Two flat conductors bring 12 V, at up to 1.25 A, to a cart on a timber track. This strip carries them, keeps them apart, and is also the running surface for the tyres on one side.

It lies in a bed 3 mm deep and 2,180.4 mm long, with 6 mm inner corners. Measured from the track's centre line, the bed runs from y = −12.8 to a side board at y = −90. The conductors are 1 mm thick and 2,180 mm long: one 7 mm wide at y = −47, the other 5 mm wide at y = −56. Carbons 4 mm wide slide on them, centred on y = −47 and y = −55, and may wander 1 mm sideways, yet must always bear on metal. Treads run beyond y = −62 with 30 N a tyre. One strip a year, for a dry room.

The strip has to insulate, stay flat over 2.18 m and lie flush with the wood around it. Thin plywood insulates, and moves less across its width than solid pine. Loose, a strip so thin would warp, so it is glued down in its bed over the whole length, which keeps it flat. Paint seals it.

It is 2,180 × 77 × 3 mm with 6 mm corners, so it fills the bed with a little play. A router cuts both grooves in one setting, which keeps the conductors parallel.

The grooves are 0.6 mm deep under 1 mm metal, so the conductors stand 0.4 mm proud. A carbon that hangs over an edge then still rests on metal and not on the paint. Each groove is 0.2 mm wider than its conductor. A rib of 2.8 mm is left between them, and 2.4 mm of plywood below.

The part in CadQuery (millimetres):

```python
"""Insulating strip. The origin is the middle of its top face, which lies at y = -51.5 from the track's centre line."""

import cadquery as cq

GAUGE = 180  # between the track's side boards
STRIP_L, STRIP_W, STRIP_T, STRIP_R = 2180, 77, 3, 6  # the pale insulating strip
STRIP_Y = (STRIP_W - GAUGE) / 2
STRIP_PLAY = 0.2
RAIL_T, RAIL_PROUD = 1, 0.4  # proud of the strip, so that a carbon which runs off centre still bears on metal
RAIL_Y, RAIL_W = [-47, -56], [7, 5]  # plus and minus, both just inside the near tyres

strip = (
    cq.Workplane("XY")
    .rect(STRIP_L, STRIP_W)
    .extrude(-STRIP_T)
    .edges("|Z")
    .fillet(STRIP_R)
)
for y, width in zip(RAIL_Y, RAIL_W):
    strip = strip.cut(
        cq.Workplane("XY")
        .center(0, y - STRIP_Y)
        .rect(STRIP_L, width + STRIP_PLAY)
        .extrude(-(RAIL_T - RAIL_PROUD))
    )

result = strip
```
